- A side wall of a drone's battery bay. It also holds the socket of the red plug that switches the batteries off.
- Datum: the wall's centre. Floor and ceiling lie 84.75 mm below and above it.
- Corner posts stand at front and rear. Their M3 holes lie 108.3 mm from the centre along the wall, 50 mm up and down, and the posts' outer faces lie at 113.3 mm.
- The socket sits inside, 87 mm toward the tail and 24.75 mm up. Its plug is 14 mm wide and 22 mm high, and M3 holes lie 18 mm above and below its middle.
- Battery leads at up to 50 V run close by.
- Crews pull the plug before every parcel and battery change.
- Three hundred a year.

With 50 V leads beside it, the wall should not conduct. I route it from 2 mm phenolic laminate, which is also light and stiff enough for a hand tugging at a plug. Routing needs no tool of its own, which suits 300 a year.

The wall is 226.6 mm long, flush with the posts' outer faces, so the bay's end walls can close against it. It is 168.5 mm high and has 0.5 mm free at floor and ceiling; the posts, not the wall, then set the bay's height. Four 3.4 mm holes take its screws.

The plug's opening is 15 x 23 mm, half a millimetre clear all round, with rounded corners that suit a router bit. Two more holes let the socket be screwed on from outside, so each pull on the plug draws the socket against the wall.

The part in FreeCAD (millimetres):

```python
"""Link wall. The side wall with the opening for the isolating plug.

Drawn flat: the origin is the middle of the inner face, x runs toward the nose, y up and z out of the bay.
"""

import math
import FreeCAD as App
import Part
from FreeCAD import Vector

ARM_Z = 670
CLEAR = {2: 2.4, 2.5: 2.9, 3: 3.4, 4: 4.5, 5: 5.3}  # clearance holes
SIDES = (1, -1)
PLATE_T = 3
ROOT_H = 42
ROOT_BOLT_X, ROOT_BOLT_Y = (106, 132), 22
DECK_Z = ARM_Z - ROOT_H / 2
BELLY_Z = DECK_Z - PLATE_T
BAR_H = 15
BAR_Z = 466
TRAY_Z = BAR_Z + BAR_H / 2
FLOOR_Z = TRAY_Z + PLATE_T
POST_Y = ROOT_BOLT_X[1] * math.sin(math.radians(60)) - ROOT_BOLT_Y * math.cos(math.radians(60))
POST_W, POST_DEEP, POST_H = 10, 15, BELLY_Z - FLOOR_Z
WALL_T = 2
WALL_H = POST_H - 1
SIDE_SCREW_Z = 50
BAY_Y = POST_Y - POST_W / 2 + POST_DEEP
BAY_Z = FLOOR_Z + POST_H / 2
SIDE_SCREW_Y = BAY_Y - POST_W / 2
LINK_Y, LINK_Z, LINK_PLUG, LINK_SCREW_Z = 87, 586, (14, 22, 20), 18


def four(x, y):
    return [(s * x, t * y) for t in SIDES for s in SIDES]


def screw_holes(points):
    return [Part.makeCylinder(CLEAR[3] / 2, WALL_T + 2, Vector(x, y, -1)) for x, y in points]


def make_side_wall():
    wall = Part.makeBox(2 * BAY_Y, WALL_H, WALL_T, Vector(-BAY_Y, -WALL_H / 2, 0))
    return wall.cut(screw_holes(four(SIDE_SCREW_Y, SIDE_SCREW_Z)))


part = make_side_wall()
width, height = LINK_PLUG[0] + 1, LINK_PLUG[1] + 1
opening = Part.makeBox(
    width, height, WALL_T + 2, Vector(-LINK_Y - width / 2, LINK_Z - BAY_Z - height / 2, -1)
)
corners = [e for e in opening.Edges if e.BoundBox.ZLength > WALL_T]
opening = opening.makeFillet(2.5, corners)
part = part.cut(opening)
part = part.cut(screw_holes([(-LINK_Y, LINK_Z - BAY_Z + s * LINK_SCREW_Z) for s in SIDES]))

result = part
Part.show(result)
```
